Frame of a pan-and-tilt sewer camera: it holds the tilting head and houses the drives. Distances are from the tilt axis and the centre plane.

- Head: 54 mm wide, tilts 90 degrees each way, and sweeps up to 38.1 mm behind the axis.
- Each side has a 12 × 21 × 5 mm ball bearing, its outer face 36 mm out, and an O-ring on the 12 mm trunnion inboard of it.
- Left side: a worm drive with its axis 16.2 mm below and 42 mm out. Two bearing blocks, 12.5 to 20.5 mm fore and aft, push with 107 N. Each has two M2.5 screws, 16.5 mm fore or aft, 4.5 mm below and 3.5 mm above the tilt axis. Right side: wires and an angle sensor.
- On top, an M6 gas fill valve sits 52 mm behind the axis, and a lanyard cleat has two M3 screws, 66 and 74 mm behind; all are on the centre plane.
- Lids close both sides, 41 mm out, each with six M2.5 screws: 32 mm up and down, at 25 mm ahead of the axis and 26 and 77 mm behind. The pan neck bolts on 87 mm behind, with four M3 screws at 33 mm up and down and 25 mm out.
- A board and the pan motor, 62 × 48 mm together, reach 39.5 mm ahead of that joint.
- A knock puts 150 N on the front end.
- Gas-filled, IP68 at 10 m. 150 a year.

The wet head needs support on both sides, while drives and wires must stay dry. So I make a U with a hollow root and hollow cheeks, milled from one 6061-T6 block. It has no joints but the three lids' faces, each with a groove for 1.5 mm O-ring cord, and the fill valve's hole, which the valve's own O-ring seals.

The cheeks stand 54.6 mm apart, 0.3 mm clear of the head on each side. The root begins 43.5 mm behind the axis, outside the head's sweep. Behind a 3 mm wall its room measures 66 × 52 mm and takes board and motor.

Each cheek room is 5 mm deep and leaves 8.7 mm of metal, enough for bearing and O-ring in line. A 150 N side knock at the tip gives 150 × 79.5 / 933 = 13 MPa. A 30 degree cone leads the O-ring into its bore.

Pockets 1.8 mm deep hold the worm's bearing blocks, so their walls take the thrust and not the screws. A 14 mm hole on each side leads the wires from root to cheek.

The part in CadQuery (millimetres):

```python
"""Camera fork."""

import math
import cadquery as cq

FORE = (-1, 0, 0)
DOWN = (0, 0, -1)
SIDES = (-1, 1)


def quad(a, b):
    """The four corners of a centred pattern."""
    return [(i * a, j * b) for i in SIDES for j in SIDES]


METRIC = {1.6: (0.35, 1.8, 3, 3.4, 1.5), 2: (0.4, 2.3, 3.8, 4.2, 1.5), 2.5: (0.45, 2.8, 4.5, 4.9, 2), 3: (0.5, 3.4, 5.5, 6, 2.5),
          4: (0.7, 4.5, 7, 7.6, 3), 5: (0.8, 5.5, 8.5, 9.5, 4), 6: (1, 6.6, 10, 11, 5), 10: (1, 11, 16, 18, 8), 12: (1.5, 13, 18, 20, 10)}
GROOVE_W = 2.2
GROOVE_DEPTH = 1.15
B6801 = (12, 21, 5)
TIGHT = 0.01
FORK_FRONT = -36
FORK_REAR = 87
FORK_ROOT = 43.5
CAMERA_H = 37
FORK_Y = 41
CHEEK_Y = 27.3
ROOT_ROOM, ROOT_FLOOR, ROOT_SEAL = (-33, 33, -26, 26, 5.5), 46.5, (-35.5, 35.5, -28.5, 28.5, 8)
CHEEK_ROOM = (-28, 79, -24.5, 24.5, 6.5)
CHEEK_FLOOR = 36
CHEEK_SEAL = (-30.4, 81.4, -26.9, 26.9, 9)
CHEEK_WIRE = (57, -14)
CAMERA_COVER_SCREWS = [(x, s * 32) for x in (-25, 26, 77) for s in SIDES]
BACK_SCREWS = quad(25, 33)
VALVE_X, CLEAT_SCREWS = 52, (66, 74)
TILT_M = 0.8
TILT_WHEEL_Z = 28
TILT_WORM_D = 10
TILT_Y = 42
TILT_WORM_Z = -(TILT_M * TILT_WHEEL_Z + TILT_WORM_D) / 2
TILT_BEARING_X = 12.5
TILT_MOTOR_X = 20.5
TILT_BLOCK = 7.8
TILT_BRACKET_SCREWS = [(s * (TILT_BEARING_X + TILT_MOTOR_X) / 2, z) for s in SIDES for z in (-4.5, 3.5)]


def box(a0, a1, b0, b1, corner, grow=0):
    """A rectangle with round corners, grown on all sides."""
    return (
        cq.Sketch()
        .push([((a0 + a1) / 2, (b0 + b1) / 2)])
        .rect(a1 - a0 + 2 * grow, b1 - b0 + 2 * grow)
        .reset()
        .vertices()
        .fillet(corner + grow)
    )


def holes(section, way, points):
    """Tools for holes of a section of (radius, depth) at points, along way."""
    profile = [(0, 0), *section]
    if section[-1][0]:
        profile.append((0, section[-1][1]))
    tool = cq.Workplane("XZ").polyline(profile).close().revolve(360, (0, 0, 0), (0, 1, 0)).val()
    return cq.Compound.makeCompound([tool.moved(cq.Location(cq.Plane(origin=p, normal=way))) for p in points])


def plain(d, depth):
    return [(d / 2, 0), (d / 2, depth)]


def seat(d, depth, lead=0.4):
    """A bore with a lead-in."""
    return [(d / 2 + lead, 0), (d / 2, lead), (d / 2, depth)]


def drilled(d, depth):
    return [*plain(d, depth), (0, depth + 0.3 * d)]


def tapped(d, depth):
    """A blind thread, and the tapping drill's room under it."""
    pitch = METRIC[d][0]
    return [*plain(d, depth), ((d - pitch) / 2, depth), *drilled(d - pitch, depth + 1.7 * pitch)[1:]]


def groove(face, path, depth):
    """A groove for O-ring cord, along the edge of an outline on a face."""
    outer = face.placeSketch(box(*path, GROOVE_W / 2)).extrude(depth)
    inner = face.placeSketch(box(*path, -GROOVE_W / 2)).extrude(depth)
    return outer.cut(inner)


def upright(points, x):
    return [(x, y, z) for y, z in points]


def sideways(points, y, z0=0):
    return [(x, y, z0 + z) for x, z in points]


def out(side):
    return (0, side, 0)


fork = (
    cq.Workplane("XY", origin=(0, 0, -CAMERA_H))
    .polyline([
        (FORK_ROOT, CHEEK_Y), (FORK_FRONT, CHEEK_Y), (FORK_FRONT, FORK_Y), (FORK_REAR, FORK_Y),
        (FORK_REAR, -FORK_Y), (FORK_FRONT, -FORK_Y), (FORK_FRONT, -CHEEK_Y), (FORK_ROOT, -CHEEK_Y),
    ])
    .close()
    .extrude(2 * CAMERA_H)
    .edges(cq.selectors.BoxSelector((FORK_ROOT - 1, -CHEEK_Y - 1, -1), (FORK_ROOT + 1, CHEEK_Y + 1, 1)))
    .fillet(6.5)
    .edges(cq.selectors.BoxSelector((FORK_FRONT - 1, -CHEEK_Y - 1, -1), (FORK_FRONT + 1, CHEEK_Y + 1, 1)))
    .fillet(1.5)
)

rear = cq.Workplane("YZ", origin=(FORK_REAR, 0, 0))
fork = (
    fork.cut(rear.placeSketch(box(*ROOT_ROOM)).extrude(ROOT_FLOOR - FORK_REAR))
    .cut(groove(rear, ROOT_SEAL, -GROOVE_DEPTH))
    .cut(holes(tapped(3, 6), FORE, upright(BACK_SCREWS, FORK_REAR)))
)

relief = B6801[2] + 0.3
bearing = [
    *seat(B6801[1] - TIGHT, B6801[2], 0.3),
    (8.5, B6801[2]),
    (8.5, relief),
    (6.55, relief),
    (6.05, relief + 0.5 / math.tan(math.radians(30))),  # the O-ring goes in over a 30 degree cone
    (6.05, CHEEK_FLOOR - CHEEK_Y),
]
for s in SIDES:
    cheek = cq.Workplane("XZ", origin=(0, s * FORK_Y, 0))
    x0, x1 = sorted((s * (TILT_BEARING_X - 0.05), s * (TILT_MOTOR_X + 0.05)))
    pocket = (
        cq.Workplane("XZ", origin=(0, -CHEEK_FLOOR, 0))
        .placeSketch(box(x0, x1, CHEEK_ROOM[2], TILT_WORM_Z + TILT_BLOCK + 0.1, 2.1))
        .extrude(-(TILT_BLOCK - TILT_Y + CHEEK_FLOOR))
    )
    fork = (
        fork.cut(cheek.placeSketch(box(*CHEEK_ROOM)).extrude(s * (FORK_Y - CHEEK_FLOOR)))
        .cut(groove(cheek, CHEEK_SEAL, s * GROOVE_DEPTH))
        .cut(holes(bearing, out(-s), [(0, s * CHEEK_FLOOR, 0)]))
        .cut(pocket)
        .cut(holes(plain(14, 5), out(-s), sideways([CHEEK_WIRE], s * CHEEK_FLOOR)))
        .cut(holes(tapped(2.5, 6.8), out(-s), sideways(CAMERA_COVER_SCREWS, s * FORK_Y)))
    )

fork = (
    fork.cut(holes(tapped(2.5, 5.7), out(1), sideways(TILT_BRACKET_SCREWS, -CHEEK_FLOOR)))
    .cut(holes(plain(6, 12), DOWN, [(VALVE_X, 0, CAMERA_H)]))
    .cut(holes(tapped(3, 6), DOWN, [(x, 0, CAMERA_H) for x in CLEAT_SCREWS]))
)

result = fork
```
